- Last gear of a camera jib's swing drive. It only moves 42 degrees either way, then meets a rubber bumper.
- Pinion: hardened steel, module 0.8, 14 teeth, 20 degree pressure angle, profile shift +0.4, at 42.8 mm centre distance. The stage's ratio is 93:14.
- Shaft: 19.97 mm pilot and a 32 mm flange. On a 13 mm radius the flange has four M3 clearance holes, 60 and 120 degrees to either side of the gear's middle, and places for two 3 mm dowels at 0 and 180 degrees.
- Room along the axis: 13 mm from the flange's face.
- Bumpers: 10 mm square, centred 30.5 mm from the axis.
- Torque 16 N m, peaks of 24. Play at the arm shows in the picture.
- Quantity: 1,000 a year.

A swing of 84 degrees uses 93 x 84 / 360 = 22 teeth. I keep 27, so more than two spare teeth remain at each end, and leave out the rest of the wheel.

At 37.2 mm radius, 16 N m press the teeth with 430 N. With a 12 mm face that is 430 / (12 x 0.8 x 0.41) = 109 MPa in bending, and 164 at the peak. Tempered 42CrMo4 bears it without hardening after cutting, which could warp the teeth. The outline is milled from flat bar, the teeth are hobbed on the 20 mm bore, and the surface is blackened. A profile shift of -0.4 suits the pinion's. The teeth are cut only 0.02 mm thin to keep play small.

The straight flanks meet the bumpers. A curved window, 12 mm wide, saves about 32 g and leaves nearly 5 mm under the teeth. The dowel holes are reamed together with the flange once the screws are tight.

The model, in build123d:

```python
"""Sector. Its axis is z and its middle lies on x; the shaft's flange bears on it at z = 45, and the 13 mm of room run down from there to z = 32."""

import math
from build123d import *

DOWEL_GRIP = 0.02  # comes off the reamer where a bought m6 dowel is pressed in
SECTOR = (0.8, 93, -0.4)
PRESSURE_ANGLE, BACKLASH = 20, 0.02  # each gear's teeth are this much thinner: under 0.1 degree of play at the arm
SECTOR_TEETH, SECTOR_Y, SECTOR_BORE, SECTOR_WINDOW = 27, (33, 45), 20, (25, 12, 22)  # the window: radius, width, half its angle
FLANGE_D = 32
FLANGE_HOLES_R = 13
FLANGE_SCREWS = (60, 120, 240, 300)
FLANGE_DOWELS = (0, 180)
FLANGE_DOWEL = (3, 12)
DOWN = (Align.CENTER, Align.CENTER, Align.MAX)


def polar(r, angle, about=(0, 0)):
    return about[0] + r * math.cos(math.radians(angle)), about[1] + r * math.sin(math.radians(angle))


def nearest(shapes, *points):
    return [min(shapes, key=lambda s: math.dist(tuple(s.center())[: len(p)], p)) for p in points]


def bore(d, depth, lead_in=0):
    Cylinder(d / 2, depth, align=DOWN, mode=Mode.SUBTRACT)
    if lead_in:
        Cone(d / 2, d / 2 + lead_in, lead_in, align=DOWN, mode=Mode.SUBTRACT)


def pitch_d(gear):
    return gear[0] * gear[1]


def tip_d(gear):
    return gear[0] * (gear[1] + 2 + 2 * gear[2])


def root_d(gear):
    return gear[0] * (gear[1] - 2.5 + 2 * gear[2])


SECTOR_HALF = 180 * SECTOR_TEETH / SECTOR[1]


def gear_teeth(gear, y0, y1, backlash=BACKLASH):
    """Cuts the gaps between involute teeth, and leaves the first tooth on x."""
    (module, teeth, shift), pressure = gear, math.radians(PRESSURE_ANGLE)
    base, root, out = pitch_d(gear) / 2 * math.cos(pressure), root_d(gear) / 2, tip_d(gear) / 2 + 0.1 * module
    foot, involute = max(base, root), lambda a: math.tan(a) - a

    def flank(r, side):
        half = (math.pi / 2 - 2 * shift * math.tan(pressure) + backlash / module) / teeth + involute(math.acos(base / max(r, base))) - involute(pressure)
        return polar(r, side * math.degrees(half))

    with BuildSketch(mode=Mode.PRIVATE) as gap:
        with BuildLine():
            for side in (-1, 1):
                ThreePointArc(*[flank(r, side) for r in (foot, 0.6 * foot + 0.4 * out, out)])
            Polyline(flank(out, -1), (out + module, 0), flank(out, 1))
            Polyline(flank(foot, -1), *([flank(root, -1), flank(root, 1)] if root < foot else []), flank(foot, 1))
        make_face()
    with BuildSketch(Plane.XY.offset(y0)) as gaps:
        with PolarLocations(0, teeth, 180 / teeth):
            add(gap.sketch)
    extrude(gaps.sketch, amount=y1 - y0, mode=Mode.SUBTRACT)


def sector_blank():
    """Its two flanks meet the bumpers."""
    (y0, y1), (r, width, half) = SECTOR_Y, SECTOR_WINDOW
    with BuildPart() as sector:
        with BuildSketch(Plane.XY.offset(y0)) as plan:
            Circle(tip_d(SECTOR) / 2)
            Polygon((0, 0), polar(tip_d(SECTOR), -SECTOR_HALF), polar(tip_d(SECTOR), SECTOR_HALF), align=None, mode=Mode.INTERSECT)
            Circle(FLANGE_D / 2)
            fillet(nearest(plan.vertices(), *[polar(FLANGE_D / 2, s * SECTOR_HALF) for s in (-1, 1)]), 5.5)
            with BuildLine(mode=Mode.PRIVATE) as window:
                CenterArc((0, 0), r, -half, 2 * half)
            SlotArc(window.edge(), width, mode=Mode.SUBTRACT)
        extrude(amount=y1 - y0)
        with Locations((0, 0, y1)):
            bore(SECTOR_BORE, y1 - y0, 0.5)
        with Locations(*[(*polar(FLANGE_HOLES_R, a), y1) for a in FLANGE_SCREWS]):
            bore(3, y1 - y0)
    return sector.part


with BuildPart() as sector:
    add(sector_blank())
    gear_teeth(SECTOR, *SECTOR_Y)
    with Locations(*[(*polar(FLANGE_HOLES_R, a), SECTOR_Y[1]) for a in FLANGE_DOWELS]):  # reamed together with the output shaft's flange; the two stay a pair
        bore(FLANGE_DOWEL[0] - DOWEL_GRIP, SECTOR_Y[1] - SECTOR_Y[0])

result = sector.part
```
